Design the magnetic core for a proximity sensor's coil, working near 420 kHz. It has to throw the field forward, toward a steel target 5 mm from the sensor's face, and little of it sideways or back. Zero is the core's front face, which rests on a plastic floor. The floor is 0.8 mm thick and its far side is the sensor's face, so the target is 5.8 mm from the core.

The coil comes on a spool with a 3.2 mm bore, 5.6 mm outside and 2.6 mm long, put in from the front. Its two leads must get out to the back. Ribs round the core leave a 7.55 mm circle. A brass tube begins at 6.2 mm, and I want the core to end at least 1.5 mm before it. A circuit board, 7 mm wide and 0.8 mm thick, is glued on edge to the core's back and must stand centred and square. Resin is poured round everything and has to reach the coil. We use 200,000 a year.

A pot with its open side to the front sends the field the right way. MnZn ferrite suits 420 kHz, and powder pressed along the axis and fired suits 200,000 a year, provided that nothing is undercut in that direction.

The disc is 7.35 mm across, leaving 0.2 mm of play in the ribs for firing scatter. At 4.2 mm long it ends 2 mm before the brass. A 5.8 mm cavity, 2.8 mm deep, holds the spool on a 3 mm post with play all round. The post has a 1.4 mm hole through it.

Two slots, 1.8 mm wide, run through the rim from front to back. They let the leads out and the resin in. Across the back, at right angles to them, a groove 0.9 mm wide and 0.6 mm deep centres the board across its thickness; 0.8 mm of ferrite remains under it. The groove is open at both ends, and its 0.1 mm of play lets the board lean by about 10°, so a jig must centre the board along the groove and hold it square until the glue has set. The outer edges are chamfered by 0.15 mm.

The part in CadQuery (millimetres):

```python
"""Core. Its front face is at z = 0.8, since z = 0 is the far side of the plastic floor; z runs toward the back."""

import cadquery as cq

CAP_WALL = 0.8
CORE_D = 7.35
CORE_H = 4.2
CORE_EDGE = 0.15
GROOVE_W, GROOVE_DEPTH = 0.9, 0.6
CAVITY_D, CAVITY_DEPTH, POST_D, CORE_HOLE_D = 5.8, 2.8, 3, 1.4
LEAD_SLOT_W, LEAD_SLOT_R, LEAD_SLOT_CORNER = 1.8, 2.3, 0.3
CORE_BACK = CAP_WALL + CORE_H
BOARD_START = CORE_BACK - GROOVE_DEPTH
ON_BASE = (True, True, False)


def lead_slots():
    """Two slots through the core's rim, for the coil's leads and the resin."""
    y = LEAD_SLOT_R + CORE_D / 2
    return (
        cq.Workplane("XY", origin=(0, 0, CAP_WALL))
        .pushPoints([(0, y), (0, -y)])
        .rect(LEAD_SLOT_W, CORE_D)
        .extrude(CORE_H)
        .edges("|Z")
        .fillet(LEAD_SLOT_CORNER)
    )


front = cq.Workplane("XY", origin=(0, 0, CAP_WALL))
core = front.circle(CORE_D / 2).extrude(CORE_H).edges("%CIRCLE").chamfer(CORE_EDGE)
cavity = front.circle(CAVITY_D / 2).circle(POST_D / 2).extrude(CAVITY_DEPTH)
core_hole = front.circle(CORE_HOLE_D / 2).extrude(CORE_H)
core = core.cut(cavity).cut(core_hole).cut(lead_slots())
# The groove centres the board across its thickness
groove = cq.Workplane("XY", origin=(0, 0, BOARD_START)).box(
    2 * CORE_D, GROOVE_W, GROOVE_DEPTH, centered=ON_BASE
)
core = core.cut(groove)

result = core
```
